This shaft carries the tilt drive of a robot's wrist through the middle of another drive, turning at up to 2,500 rpm with 59 Nm in both directions. From its front end it carries a bevel gear with a 34.97 mm bore from 0 to 42 mm, a 35 x 62 x 14 ball bearing up to 56 mm, a spur wheel with the same bore from 184 to 207.5 mm, and a 35 x 47 x 7 bearing from 208 to 215 mm; both gears have keyways for 6 x 6 x 14 keys. A separate 22 mm shaft turns inside it, and between bearing and wheel it runs in a 42 mm bore that turns at another speed. Build 1,500 a year.

Room decides the diameters, not strength. Between the 22 mm inner shaft and the 42 mm bore, a tube of 24 inside and 40 outside leaves 1 mm of air on each side. Its two ends step down to 35.01 mm, a light grip for the bearings and a press fit for both gears. The steps locate the front bearing and the wheel.

At 59 Nm the 35/24 mm section sees only 9 MPa in shear. The thin place is under the keyways, which are 3.5 mm deep and leave 2 mm of wall. That is why I use tempered 42CrMo4 rather than plain steel.

The shaft is 215 mm long, turned, and drilled from both ends because the bore is nine diameters deep. The keyways are milled, then both journals are ground in one holding so that gears and bearings run true to each other.

The part in build123d (millimetres):

```python
"""Hollow shaft, z from the bevel gears' apex toward the rear: its front end lies at z = 62, its rear end at z = 277."""

import math
from collections import namedtuple
from functools import cache
from build123d import *

JOURNAL_GRIP = 0.01
Key = namedtuple("Key", "width height length depth hub")  # DIN 6885 A; the depths of its ways in shaft and hub
KEY = Key(6, 6, 14, 3.5, 2.8)
CROSS_X = -208
TRUNNION_D = 100
CHEEK_BORE = 150
A5_WHEEL_X = -454
TUBE_SHAFT = (24, 35, 40)
TUBE_X = (-485, -270)
TUBE_BEARING_X = -312
BEARINGS = {"6004": (20, 42, 12, 27), "6804": (20, 32, 7, 23.8), "6007": (35, 62, 14, 44), "6807": (35, 47, 7, 39), "6020": (TRUNNION_D, CHEEK_BORE, 24, 116)}  # the last: over the inner ring
X, Y, Z = Vector(1, 0, 0), Vector(0, 1, 0), Vector(0, 0, 1)
HERE = Location()
CUT, ASIDE = Mode.SUBTRACT, Mode.PRIVATE


def polar(r, angle):
    return r * math.cos(math.radians(angle)), r * math.sin(math.radians(angle))


def up(z):
    return Pos(0, 0, z)


def spin(angle):
    return Rot(0, 0, angle)


def facing(at, way, x=None):
    """A place at that point whose z looks that way."""
    way = Vector(way).normalized()
    x = Vector(x) if x else Y if abs(way.X) > 0.9 else X
    return Plane(at, x_dir=x - way * x.dot(way), z_dir=way).location


def radial(r, angle, z=0):
    return facing((*polar(r, angle), z), (*polar(1, angle), 0), Z)


def outline(points):
    """A sketch through corners (x, y) or (x, y, radius)."""
    corners, turns = [Vector(p[0], p[1]) for p in points], []
    for k, here in enumerate(corners):
        if len(points[k]) < 3:
            turns.append([here])
            continue
        a, b = (corners[k - 1] - here).normalized(), (corners[(k + 1) % len(corners)] - here).normalized()
        radius, half = points[k][2], math.radians(a.get_angle(b)) / 2
        turns.append([here + a * (radius / math.tan(half)), here + (a + b).normalized() * (radius / math.sin(half) - radius), here + b * (radius / math.tan(half))])
    edges = []
    for turn, following in zip(turns, turns[1:] + turns[:1]):
        edges += [Edge.make_three_point_arc(*turn)] if len(turn) > 1 else []
        edges.append(Edge.make_line(turn[-1], following[0]))
    return Face(Wire(edges))


def slot(length, width):
    with BuildSketch(mode=ASIDE) as sketch:
        SlotOverall(length, width)
    return sketch.face()


def pad(sketch, z0, z1, on=HERE, mode=Mode.ADD, taper=0):
    """Extrudes a sketch, or a list of corners, from z0 to z1 of that place."""
    face = outline(sketch) if isinstance(sketch, list) else sketch
    face = face if face.normal_at().Z * (z1 - z0) > 0 else -face
    return extrude(on * up(z0) * face, abs(z1 - z0), taper=taper, mode=mode)


def turned(profile, on=HERE, mode=Mode.ADD, angles=(0, 360)):
    """Revolves corners (r, z) or (r, z, radius) about the z of that place."""
    return revolve(on * spin(angles[0]) * Rot(90, 0, 0) * outline(profile), Axis(on), angles[1] - angles[0], mode=mode)


def stepped(start, outside, inside=(), edge=0.5):
    """The profile of a turned piece from z = start on. Its steps are (diameter, up to z); standing edges are chamfered."""
    def wall(steps, way):
        points = []
        for k, (d, z1) in enumerate(steps):
            z0, r = steps[k - 1][1] if k else start, d / 2
            first, last = [edge and d and not (0 <= n < len(steps) and way * steps[n][0] > way * d) for n in (k - 1, k + 1)]
            points += [(r - way * edge, z0), (r, z0 + edge)] if first else [(r, z0)]
            points += [(r, z1 - edge), (r - way * edge, z1)] if last else [(r, z1)]
        return points

    bore = wall(inside or [(0, outside[-1][1])], -1)
    return [bore[0], *wall(outside, 1), *bore[:0:-1]]


def key_seats(d, *heights):
    return [radial(d / 2 - KEY.depth, 0, z) for z in heights]


def cut_key_seats(places):
    for place in places:
        pad(slot(KEY.length, KEY.width), 0, KEY.height, place, CUT)


TUBE_Z = [CROSS_X - x for x in (TUBE_X[1], TUBE_BEARING_X - BEARINGS["6007"][2], A5_WHEEL_X, TUBE_X[0])]  # from the bevel gears' apex
HOLLOW_SHAFT = (TUBE_Z[0], [(TUBE_SHAFT[1] + JOURNAL_GRIP, TUBE_Z[1]), (TUBE_SHAFT[2], TUBE_Z[2]), (TUBE_SHAFT[1] + JOURNAL_GRIP, TUBE_Z[3])], [(TUBE_SHAFT[0], TUBE_Z[3])])
HOLLOW_KEYS = key_seats(TUBE_SHAFT[1], TUBE_Z[0] + 22, TUBE_Z[2] + 12)


@cache
def make_hollow_shaft():
    with BuildPart() as shaft:
        turned(stepped(*HOLLOW_SHAFT))
        cut_key_seats(HOLLOW_KEYS)
    return shaft.part


result = make_hollow_shaft()
```
